Inside a pipette's body, this part carries the thumb's push from a collar at the top to a sleeve at the bottom that strips the tip: 7 mm of travel, 50 N at worst. Heights count from the underside of a 2 mm web with two opposite openings, 6.4 wide and reaching 10.4 mm from the axis up to +0.5, then flared to 8.4 wide and 11.4 mm from the axis at the top, under which the part must stop when a spring lifts it with 8 N. The collar has a Ø22.1 bore with a shoulder at +108.5 and eyes of 6.4 × 3 from +93; the sleeve's skirt, Ø20.7 to 22.9, takes the push at −9 and has windows 6.4 wide from −15 to −11.5. A guide with flats 9.2 mm from the axis stands between +45 and +73, with a socket of up to Ø15.6 below it down to +31, and must be held to this part until both are in the body; 20,000 a year, autoclaved.

The push has to get past the guide, so the part is a ring in the collar with two legs, 6 mm wide, down opposite sides. Under an even push each leg carries 25 N over some 92 mm. At 1.8 mm thick in the middle and pinned at its ends, it buckles at about 38 N in PPS-GF40 but at 4 N in PP. That settles the material; injection moulding makes it in one piece.

At the web each leg narrows for 7.5 mm. Only the lowest 0.5 mm of the opening is straight, and the leg's taper runs into the flare above it, which leaves the 7 mm of travel. Below that it widens to 11.2 mm from the axis, 0.8 more than the opening, and so hooks under the web. The legs spring inward to pass, and their toes are pointed to find the openings.

The hook's lower shoulder pushes the sleeve. Beads below it, sloped both ways, snap into the windows, so the sleeve can be pulled off by hand. Barbs near the top hold the collar, and small lugs under the guide keep the two together during assembly.

CAD program (CadQuery, mm):

```python
"""Ejector link. A ring in the collar and two legs down to the sleeve.

The underside of the web (here the bulkhead), from which the brief counts heights, is at Z = 108.
"""

import cadquery as cq

CLICK = 0.2  # over-travel that lets a catch click in
HOUSING_R = 13.6
STEP_Z = 198
BULKHEAD_Z = 108
BULKHEAD_TOP = 110
NECK_Z = 205
EAR_Z = 198.5
EYE_Z = 201
EYE_H = 3
EJECT = NECK_Z - STEP_Z
SKIRT_BORE_R = 10.35
BEAD_Z = 96.5
PUSH_Z = 99
RING_R, RING_Z, RING_TOP, BARB = 11, 210, 216.5, 0.85  # link's ring in the collar
LEG_W, LEG_X, LEG_R, TOE_X = 6, 9.4, 11.2, 8.6  # link's legs
LUG_X, LUG_Z = 8.1, 152.2  # their lugs hold the guide to the link until both are in the body

toe, end, top, thick = SKIRT_BORE_R - 0.15, BEAD_Z - 4, RING_TOP - CLICK, BULKHEAD_TOP + EJECT + 1
bead = [(toe - 0.5, end), (LEG_R, BEAD_Z - 1.1), (LEG_R, BEAD_Z - 0.6), (toe, BEAD_Z + 0.1)]  # sloped both ways: the sleeve pushes on and pulls off
hook = [(toe, PUSH_Z), (LEG_R, PUSH_Z), (LEG_R, BULKHEAD_Z), (toe, BULKHEAD_Z), (toe, thick - 2.5), (LEG_R, thick)]  # pushes the sleeve, and stops under the bulkhead
barb = [(RING_R, EYE_Z), (RING_R + BARB, EYE_Z), (RING_R + BARB, EYE_Z + 0.7), (RING_R, EYE_Z + EYE_H - CLICK)]
profile = [(0, end), *bead, *hook, (LEG_R, EAR_Z - 2), (RING_R, EAR_Z), *barb, (RING_R, top), (LEG_X + 0.1, top), (LEG_X, RING_Z), (0, RING_Z)]

link = (
    cq.Workplane("XZ")
    .polyline(profile)
    .close()
    .revolve(360, (0, 0, 0), (0, 1, 0))
    .edges("%CIRCLE")
    .filter(lambda e: e.radius() > RING_R - 0.01 and min(abs(e.Center().z - z) for z in (PUSH_Z, top)) < 0.01)
    .fillet(0.3)
)

for side in (1, -1):  # legs, with pointed toes
    flank = [(LEG_W / 2 - 1.2, end), (LEG_W / 2, BEAD_Z - 1.1), (LEG_W / 2, RING_Z), (HOUSING_R, RING_Z), (HOUSING_R, end)]
    link = link.cut(
        cq.Workplane("YZ").polyline([(side * y, z) for y, z in flank]).close().extrude(HOUSING_R, both=True)
    )

inside = [(TOE_X, 0), (TOE_X, thick), (LEG_X, thick + 3), (LEG_X, LUG_Z - 5), (LUG_X, LUG_Z - 2), (LUG_X, LUG_Z), (LEG_X, LUG_Z), (LEG_X, RING_Z)]
link = link.cut(
    cq.Workplane("XZ")
    .polyline(inside + [(-x, z) for x, z in reversed(inside)])
    .close()
    .extrude(LEG_W, both=True)
)

result = link
```
